- Joins a gearmotor to the worm housing of a fire monitor's pan drive and keeps the coupling dry.
- Datum: the end face of the worm's tube, outward positive. The tube is bored 28 mm; a 12 x 28 x 8 bearing lies 12 mm inside and must be held there by its outer ring.
- Four M4 threads in the tube, on a 38 mm circle, at 45 degrees to the square below.
- The 12 mm worm shaft ends at 40; a 20 mm coupling turns from 30 to 63.
- Motor plate: 66 mm square, seated at 56, with a centring recess 50 across and 4 deep and an O-ring round it. Four M4 screws come through it on a 48 mm square, 11 mm long beyond its face.
- Loads: worm thrust of 1.2 kN outward on the bearing, 2.4 at the current limit; motor torque 3 N·m, peak 6.
- Spray and hose water; 200 a year.

The bearing, the shaft and the motor's seat need one common axis, so the block is sawn from square 6061 bar and turned and bored; the 60 mm square gives the four plate screws their corners, and outside only the 4 mm radii on its long edges are milled.

A 27.9 mm spigot, 11.9 long, reaches into the tube and holds the bearing. Its end is recessed to 23 mm, so it touches the outer ring only. Worm thrust passes through it to four screws in a 6 mm floor, 0.6 kN each at the current limit.

The 46 mm bore is set by those screws: their 7 mm heads on a 38 circle reach 45 across. It leaves 7 mm of wall at the flats, and the coupling turns freely inside.

At the far end a 49.9 pilot, 3.8 long, centres the motor plate, and the flat face around it closes on the O-ring. The face on the tube has no O-ring: dry, it would let hose water creep along it and through the four screw holes to the coupling. So that face and its screws go together with liquid gasket, spread thinly in one closed ring that takes in the four holes, as water could also pass the spigot and follow the shaft. It is kept off the spigot, clear of the bearing, and renewed whenever the block comes off. Black anodising protects the outside.

The part in FreeCAD (millimetres):

```python
"""Motor block."""

import math
import FreeCAD as App
import Part
from FreeCAD import Vector

LEAD_IN = 0.5
PLAY = 0.1  # on the diameter of pilots and spigots
COARSE = {3: 0.5, 4: 0.7, 5: 0.8, 6: 1, 8: 1.25, 10: 1.5, 12: 1.75}
CLEAR = {3: 3.4, 4: 4.5, 5: 5.5, 6: 6.6, 8: 9, 10: 11}
WORM_Z1 = 36
TUBE_HALF = 56
CAP_PCD = 38
SHAFT_D, BEARING_D, BEARING_W = 12, 28, 8  # 6001-2RS
CAP_FLOOR = 6
CAP_SPIGOT_L = TUBE_HALF - WORM_Z1 - BEARING_W - 0.1
DRIVE_SQ, DRIVE_CORNER, DRIVE_SCREW, DRIVE_BORE, PILOT_D, PILOT_L = 60, 4, 24, 46, 50, 4
BLOCK_L = 56


def polar(r, angle, z=0):
    return Vector(r * math.cos(math.radians(angle)), r * math.sin(math.radians(angle)), z)


def turned(outer, tip=0):
    """A round piece from its outer contour, (radius, z) with z rising; tip: height of a point at its low end."""
    contour = [(0, outer[0][1] - tip), *outer, (0, outer[-1][1])]
    points = [Vector(r, 0, z) for r, z in contour]
    section = Part.Face(Part.makePolygon(points + points[:1]))
    return section.revolve(Vector(0, 0, 0), Vector(0, 0, 1), 360)


def plain(d, z0, z1, low=LEAD_IN, high=LEAD_IN):
    """A straight contour with a chamfer at each end; negative chamfers suit a bore."""
    return [(d / 2 - low, z0), (d / 2, z0 + abs(low)), (d / 2, z1 - abs(high)), (d / 2 - high, z1)]


def tapped(at, d, length):
    """A blind thread `length` long, drilled 2.5 pitches deeper."""
    pitch = COARSE[d]
    r, core = d / 2, (d - pitch) / 2
    depth = length + 2.5 * pitch
    tool = turned([(core, -depth), (core, -length), (r, -length), (r, 1)], core / math.tan(math.radians(59)))
    return tool.translated(at)


CAP_SCREWS = [polar(CAP_PCD / 2, a) for a in (45, 135, 225, 315)]
CAP_RECESS_D, CAP_RECESS_L, SHAFT_CLEAR = 23, 5, SHAFT_D + 0.6  # the spigots bear on the bearings' outer rings only
CAP_SPIGOT = plain(BEARING_D - PLAY, -CAP_SPIGOT_L, 0, high=0)[:3]
CAP_RECESS = plain(CAP_RECESS_D, -CAP_SPIGOT_L, CAP_RECESS_L - CAP_SPIGOT_L, -0.3, 0)[:3]
FLOOR_HOLES = [Part.makeCylinder(CLEAR[4] / 2, CAP_FLOOR + 2, p - Vector(0, 0, 1)) for p in CAP_SCREWS]  # these screws and the face on the tube go together with liquid gasket
DRIVE_SCREWS = [Vector(x * DRIVE_SCREW, y * DRIVE_SCREW, 0) for x in (-1, 1) for y in (-1, 1)]


def drive_block(length):
    """The square of the motor housings, `length` high."""
    square = Part.makeBox(DRIVE_SQ, DRIVE_SQ, length, Vector(-DRIVE_SQ / 2, -DRIVE_SQ / 2, 0))
    corners = [e for e in square.Edges if e.BoundBox.ZLength > length / 2]
    return square.makeFillet(DRIVE_CORNER, corners)


BLOCK_HOLES = [tapped(p + Vector(0, 0, BLOCK_L), 4, 13) for p in DRIVE_SCREWS]
BLOCK_PILOT = plain(PILOT_D - PLAY, BLOCK_L, BLOCK_L + PILOT_L - 0.2, 0)[1:]
BLOCK_INNER = plain(DRIVE_BORE, CAP_FLOOR, BLOCK_L + PILOT_L - 0.2, 0, -0.3)[1:]

block = drive_block(BLOCK_L)
block = block.fuse(turned(CAP_SPIGOT))
block = block.fuse(turned(BLOCK_PILOT)).removeSplitter()
block = block.cut(turned(BLOCK_INNER))
block = block.cut(turned(CAP_RECESS))
shaft_hole = Part.makeCylinder(SHAFT_CLEAR / 2, CAP_SPIGOT_L + CAP_FLOOR + 2, Vector(0, 0, -CAP_SPIGOT_L - 1))
for tool in [shaft_hole] + FLOOR_HOLES + BLOCK_HOLES:
    block = block.cut(tool)

result = block.removeSplitter()
Part.show(result)
```
